Behind the 2 mm front wall of a motion platform, each of two gear drives needs a stiff seat. Design that seat; 2,000 a year, left and right mirrored.

From the box's centre plane (x) and underside (z): the drive's axis is at 76/82. The reducer has a 50 mm pilot, 3.5 mm long, and four M6 threads on an 80 mm circle, 30° above and below level. Its tail, 104 mm behind its front face, is screwed to a bulkhead. The wall's opening on the axis is 41 mm wide. Two 6 mm pins at 57/54 and 57/110 bring in 5 kN when the crank hits its stop. A spring bracket is bolted through with M8 at 176/30.5 and 176/70.5. At worst, a link loads the drive with 2,500 N upright, 41.5 mm ahead of the wall.

Keep clear of cable grommets up to z 40 between x 22 and 80, a mains inlet on the left side up to z 33 between x 110 and 137, a 7.9 mm nut at 88/118, a centre beam up to x 32, and the wall's tabs at z 128.

The pilot sets the thickness. It is 3.5 mm long and can't enter the wall's 41 mm opening, so the plate is 4 mm, laser-cut and left flat. The stop's blow would allow less: shared by two 6 mm pins in 4 mm plate, 5 kN gives a bearing pressure of 2,500 / (6 × 4) = 104 MPa, which S235 takes.

The link pulls 41.5 + 2 + 4 = 47.5 mm ahead of the reducer's seat and tips the drive with 2,500 × 0.0475 = 119 N m. A flat plate on a 2 mm wall would give way to that, so the bulkhead takes it, with 119 / 0.104 = 1,140 N at the reducer's tail. The seat is left with 2,500 + 1,140 = 3,640 N, upright in the plane of the plate, where it is stiff.

Being flat, it can be turned over, and one form serves both sides. It therefore has to clear the inlet even though only the left one meets it: the lower edge there is at z 35, 2 mm above the inlet's opening.

A 50.3 mm hole centres the reducer's pilot. The plate reaches out to x 185 so that it also backs the spring bracket's two M8 screws. Four M5 screws of its own, all outboard of the reducer, tie it to the wall. A 10 mm slot, open at the top edge, passes the nut at 88/118. The plate is powder-coated, but the reducer's seat stays bare so that the joint doesn't settle. As the plate is turned over for the left side, it is masked there on both faces. The two pin holes are masked as well, since the coat would close them to about 5.86 mm.

CAD program (OpenSCAD, mm):

```openscad
// Drive plate.

$fn = 96;

PLATE_T = 4;
// clearance holes
CLEAR_5 = 5.5;
CLEAR_6 = 6.6;
CLEAR_8 = 9;
SHAFT_X = 76;
SHAFT_Z = 82;
REDUCER_PILOT = 50;
REDUCER_PCD = 80;
DRIVE_PLATE = [[34, 46], [105, 46], [116, 35], [156, 35], [166, 22], [185, 22], [185, 79], [158, 98], [104, 124], [52, 124], [42, 111.5], [34, 108]];
DRIVE_PLATE_SCREWS = [[124, 41.5], [152, 47], [145, 68], [153, 89]];
STOP_PIN = 6;  // two spring pins take the stop's 5 kN into wall and drive plate
STOP_PIN_PCD = 68;
STOP_PIN_ANGLE = 56;
STUD_Z = 50.5;
BRACKET_SCREW_X = 176;
BRACKET_PITCH = 40;
NOSE_SCREW_X = 88;
NOSE_REAR_SCREW_Z = 118;
eps = 0.01;

function on_circle(pcd, angles) = [for (a = angles) pcd / 2 * [cos(a), sin(a)]];

REDUCER_HOLES = on_circle(REDUCER_PCD, [30, 150, 210, 330]);
STOP_PIN_HOLES = on_circle(STOP_PIN_PCD, [180 - STOP_PIN_ANGLE, 180 + STOP_PIN_ANGLE]);
BRACKET_SCREWS = [for (s = [-1, 1]) [BRACKET_SCREW_X, STUD_Z + s * BRACKET_PITCH / 2]];

// A flat face through the corners, each rounded by the radius.
module outline(corners, r) {
    offset(r = -r) offset(delta = r)
        offset(r = r) offset(delta = -r)
            polygon(corners);
}

module holes(places, d) {
    for (p = places)
        translate(p) circle(d = d);
}

module slot(length, width) {
    hull()
        for (s = [-1, 1])
            translate([s * (length - width) / 2, 0]) circle(d = width);
}

rotate([90, 0, 0])
    linear_extrude(height = PLATE_T, center = true)
        difference() {
            outline(DRIVE_PLATE, 4);
            translate([SHAFT_X, SHAFT_Z]) {
                circle(d = REDUCER_PILOT + 0.3);
                holes(REDUCER_HOLES, CLEAR_6);
                holes(STOP_PIN_HOLES, STOP_PIN);
            }
            // clears a clinch nut of the wall
            translate([NOSE_SCREW_X, NOSE_REAR_SCREW_Z + 5])
                rotate(90) slot(20, 10);
            holes(BRACKET_SCREWS, CLEAR_8);
            holes(DRIVE_PLATE_SCREWS, CLEAR_5);
        }
```
